We need the last gear of a steering servo together with the shaft that drives the horn, 3,000 a year. Datum: underside of the teeth, z up, on the axis.

- Pinion: 10 teeth, module 0.5, shift +0.4, axis 11 away, z 0 to 4.1; 220 N tangential at stall. Ratio 3.4.
- Lower bearing 5×13×4, outer ring turning with the gear, z −1.3 to 2.7. Upper bearing 6×12×3, inner ring turning, z 6 to 9. Float 0.1.
- Shaft O-ring, z 9.2 to 9.8.
- Other wheels: Ø15, same axis as the pinion, from z 4.1; another lies below z −1.6. Room radius 9.
- Horn: 25-tooth spline Ø5.92, z 10.3 to 14.1, M3 screw; 94 N sideways at z 13.1.
- Fixed stops: flats 1.7 off the axis on the pinion's side, radius 6.4 to 8.1, above z 4.1; travel ±95°.
- Sensor coupler: round-ended, 5.06×3.26×2.5, pressed in from below, top at z 5.5.

Greased inside, splashes at the spline.

Stall puts 1,850 MPa on the flanks of a 3.8 mm face, so the gear is 16MnCr5, case-hardened. It is turned and hobbed, its spline is shaped, and the bearing seats are ground after hardening. Nickel protects the open end.

The ratio asks for 34 teeth, with a shift of −0.4 to keep the 11 mm centres. The lower bearing sits inside the wheel, and a 15 mm skirt carries its seat on below the teeth. That leaves 1.2 mm of rim under the tooth roots.

Above the teeth the shaft is 6.7 mm, which clears the neighbouring wheel by 0.17 mm. The stop lug grows from the wheel's face in one piece, with R2.1 roots.

A neck of 5.2 mm, 0.4 mm wide, gives the spline's cutter room to run out. With the M3 thread inside, it is the weakest section in torsion: 1,870 N·mm x 2.6 / 63.8 mm⁴ = 76 MPa, which is low for this steel.

The model, in FreeCAD:

```python
"""Output gear. Wheel, stop lug, shaft and spline in one; z = 0 is the underside of the teeth.
The constants that end in _Z or _TOP count from the servo's underside, 20 mm lower."""

import math
import FreeCAD as App
import Part
from FreeCAD import Vector

LEAD_IN = 0.3
OUTPUT_WHEEL = (0.5, 34, -0.4)
BACKLASH = 0.015  # off each tooth
WELL_Z = 17.4
GEAR_GAP = 0.3
END_PLAY = 0.1
FIRST_FACE, SECOND_FACE, OUTPUT_FACE, THIRD_FACE = 0.8, 1, 3.8, 1.7
FIRST_Z = WELL_Z + 0.2
SECOND_Z = FIRST_Z + FIRST_FACE + GEAR_GAP
OUTPUT_Z = SECOND_Z + SECOND_FACE + GEAR_GAP
THIRD_Z = OUTPUT_Z + OUTPUT_FACE + GEAR_GAP
STACK_TOP = THIRD_Z + THIRD_FACE
SPLINE_TEETH, SPLINE_D, SPLINE_ROOT, SPLINE_LAND, SPLINE_FLOOR = 25, 5.92, 5.3, 0.16, 0.1  # 25T servo spline
SPLINE_Z, TIP_Z, TIP_D, TIP_CHAMFER = 30.3, 34.1, 4.9, 0.65
NECK_D, NECK_W, NECK_CHAMFER = 5.2, 0.4, 0.15  # the spline's cutter runs out into it
HORN_THREAD, HORN_PITCH, HORN_SINK = 3, 0.5, 3.7  # M3 horn screw
HORN_TAP_DEPTH, HORN_DRILL_DEPTH = 5.5, 6.5
UPPER_BEARING, LOWER_BEARING = (6, 12, 3), (5, 13, 4)  # MR126 and 695: bore, outside, width
RING_GRIP, RING_SLIP = 0.01, 0.01  # the outer rings are pressed into N7 seats, the inner rings slide on
SHOULDER_D = 6.7
LOWER_RELIEF_D = 11.5
RING_RELIEF = 0.2
UPPER_BEARING_Z, LOWER_BEARING_Z = STACK_TOP + RING_RELIEF, SECOND_Z
SHOULDER_Z = UPPER_BEARING_Z - END_PLAY  # leaves the float, so that the two bearings are never clamped
SKIRT_D, SKIRT_L = 15, OUTPUT_Z - LOWER_BEARING_Z  # carries the lower bearing's seat on below the teeth
RECESS_DEPTH = LOWER_BEARING[2] - SKIRT_L  # of that seat in the wheel
TRAVEL = 95  # degrees each way
LUG_R, LUG_TOP, LUG_FLANK, LUG_ROOT_R = 7.5, 25.7, 1.7, 2.1  # the stop lug on the wheel's face; its flanks meet the fixed stops flat
KEY_W, KEY_L, KEY_TOP = 3.2, 5, 25.5


def polar(r, degrees, z=0):
    return Vector(r * math.cos(math.radians(degrees)), r * math.sin(math.radians(degrees)), z)


def line(a, b):
    return Part.LineSegment(a, b).toShape()


def arc(a, b, c):
    return Part.Arc(a, b, c).toShape()


def spline(points):
    curve = Part.BSplineCurve()
    curve.interpolate(points)
    return curve.toShape()


def polygon(points):
    return Part.Face(Part.makePolygon(points + points[:1]))


def turned(profile):
    """A solid of revolution about z from (radius, z) corners."""
    face = polygon([Vector(r, 0, z) for r, z in profile])
    return face.revolve(Vector(0, 0, 0), Vector(0, 0, 1), 360)


def tapped_hole(d, pitch, tap_depth, drill_depth, sink=0.0):
    """A blind tapped hole that runs down from z = 0, with its drill's point."""
    core = (d - pitch) / 2
    mouth = [(sink / 2, 0), (d / 2, (d - sink) / 2)] if sink else [(d / 2, 0)]
    return turned([(0, 0), *mouth, (d / 2, -tap_depth), (core, -tap_depth), (core, -drill_depth), (0, -drill_depth - core / math.tan(math.radians(59)))])


def tip_d(gear):
    module, teeth, shift = gear
    return module * (teeth + 2 + 2 * shift)


def root_d(gear):
    module, teeth, shift = gear
    return module * (teeth - 2.5 + 2 * shift)


def tooth_corners(gear):
    """One involute flank from root to tip, as (radius, degrees from the tooth's middle)."""
    module, teeth, shift = gear
    pressure = math.radians(20)
    base, top, foot = module * teeth / 2 * math.cos(pressure), tip_d(gear) / 2, root_d(gear) / 2
    thick = module * (math.pi / 2 + 2 * shift * math.tan(pressure)) - BACKLASH

    def half(r):
        roll = math.acos(min(base / r, 1))
        return math.degrees(thick / (module * teeth) + math.tan(pressure) - pressure - math.tan(roll) + roll)

    # the root lies inside the base circle, so the flank starts with a radial line
    radii = [foot] + [base + (top - base) * k for k in (0, 0.15, 0.4, 0.7, 1)]
    return [(r, half(r)) for r in radii]


def toothed(gear):
    """The outline of a spur gear, with a tooth on +x."""
    flank, pitch = tooth_corners(gear), 360 / gear[1]
    (foot, wide), top = flank[0], flank[-1][0]
    edges = []
    for at in (k * pitch for k in range(gear[1])):
        rise = [polar(r, at - half) for r, half in flank]
        fall = [polar(r, at + half) for r, half in flank[::-1]]
        edges += [
            line(rise[0], rise[1]),
            spline(rise[1:]),
            arc(rise[-1], polar(top, at), fall[0]),
            spline(fall[:-1]),
            line(fall[-2], fall[-1]),
            arc(fall[-1], polar(foot, at + pitch / 2), polar(foot, at + pitch - wide)),
        ]
    return Part.Face(Part.Wire(edges))


def spline_groove(k, z):
    """Corners of the k-th vee of the spline, carried a little past the tips; a tooth lies on +x."""
    pitch, depth = 360 / SPLINE_TEETH, (SPLINE_D - SPLINE_ROOT) / 2
    floor, mouth = math.degrees(SPLINE_FLOOR / SPLINE_ROOT), pitch / 2 - math.degrees(SPLINE_LAND / SPLINE_D)
    flank = [(SPLINE_ROOT / 2, floor), (SPLINE_ROOT / 2 + 1.1 * depth, floor + 1.1 * (mouth - floor))]
    return [polar(r, (k + 0.5) * pitch + half, z) for r, half in [(r, -half) for r, half in flank[::-1]] + flank]


def key_slot():
    r, x = KEY_W / 2, (KEY_L - KEY_W) / 2
    return Part.Face(Part.Wire([
        line(Vector(-x, -r, 0), Vector(x, -r, 0)),
        arc(Vector(x, -r, 0), Vector(x + r, 0, 0), Vector(x, r, 0)),
        line(Vector(x, r, 0), Vector(-x, r, 0)),
        arc(Vector(-x, r, 0), Vector(-x - r, 0, 0), Vector(-x, -r, 0)),
    ]))


def lug_outline():
    """The shaft's shoulder with the stop lug on +x; at either end of the travel one flank lies flat on its stop."""
    reach, height = SHOULDER_D / 2 + LUG_ROOT_R, LUG_FLANK + LUG_ROOT_R
    along, lean = math.sqrt(reach**2 - height**2), math.degrees(math.asin(height / reach))
    # from the lug's end to the shoulder, with the flank along x
    side = [
        Vector(math.sqrt(LUG_R**2 - LUG_FLANK**2), LUG_FLANK, 0),
        Vector(along, LUG_FLANK, 0),
        Vector(along, height, 0) + polar(LUG_ROOT_R, (180 + lean + 270) / 2),
        polar(SHOULDER_D / 2, lean),
    ]
    turn = App.Rotation(Vector(0, 0, 1), 90 - TRAVEL)
    upper = [turn.multVec(p) for p in side]
    lower = [Vector(p.x, -p.y, 0) for p in upper]
    return Part.Face(Part.Wire([
        arc(lower[0], Vector(LUG_R, 0, 0), upper[0]),
        line(upper[0], upper[1]),
        arc(upper[1], upper[2], upper[3]),
        arc(upper[3], Vector(-SHOULDER_D / 2, 0, 0), lower[3]),
        arc(lower[3], lower[2], lower[1]),
        line(lower[1], lower[0]),
    ]))


shoulder, start, tip = SHOULDER_Z - OUTPUT_Z, SPLINE_Z - OUTPUT_Z, TIP_Z - OUTPUT_Z
seat, recess, depth = (UPPER_BEARING[0] - RING_SLIP) / 2, LOWER_BEARING[1] - RING_GRIP, RECESS_DEPTH
neck = start - NECK_W

wheel = toothed(OUTPUT_WHEEL).extrude(Vector(0, 0, OUTPUT_FACE))
skirt = Part.makeCylinder(SKIRT_D / 2, SKIRT_L, Vector(0, 0, -SKIRT_L))
lug = lug_outline().translated(Vector(0, 0, OUTPUT_FACE)).extrude(Vector(0, 0, LUG_TOP - OUTPUT_Z - OUTPUT_FACE))
shaft = turned([(0, OUTPUT_FACE), (SHOULDER_D / 2, OUTPUT_FACE), (SHOULDER_D / 2, shoulder), (seat, shoulder), (seat, neck - NECK_CHAMFER), (seat - NECK_CHAMFER, neck),
                (NECK_D / 2, neck), (NECK_D / 2, start), (SPLINE_D / 2, start), (SPLINE_D / 2, tip - TIP_CHAMFER), (TIP_D / 2, tip), (0, tip)])
grooves = [polygon(spline_groove(k, start)).extrude(Vector(0, 0, tip - start)) for k in range(SPLINE_TEETH)]
shaft = shaft.cut(grooves)
gear = wheel.multiFuse([skirt, lug, shaft]).removeSplitter()

horn_hole = tapped_hole(HORN_THREAD, HORN_PITCH, HORN_TAP_DEPTH, HORN_DRILL_DEPTH, HORN_SINK)
gear = gear.cut(horn_hole.translated(Vector(0, 0, tip)))
gear = gear.cut(turned([(0, -SKIRT_L), (recess / 2 + LEAD_IN, -SKIRT_L), (recess / 2, LEAD_IN - SKIRT_L), (recess / 2, depth), (LOWER_RELIEF_D / 2, depth),
                        (LOWER_RELIEF_D / 2, depth + RING_RELIEF), (0, depth + RING_RELIEF)]))
gear = gear.cut(key_slot().extrude(Vector(0, 0, KEY_TOP - OUTPUT_Z))).removeSplitter()

# the 45 degree mouth of the key slot
mouth = [e for e in gear.Edges if abs(e.CenterOfMass.z - depth - RING_RELIEF) < 1e-3 and e.BoundBox.XMax < KEY_L]
gear = gear.makeChamfer(LEAD_IN, mouth)

result = gear
Part.show(result)
```
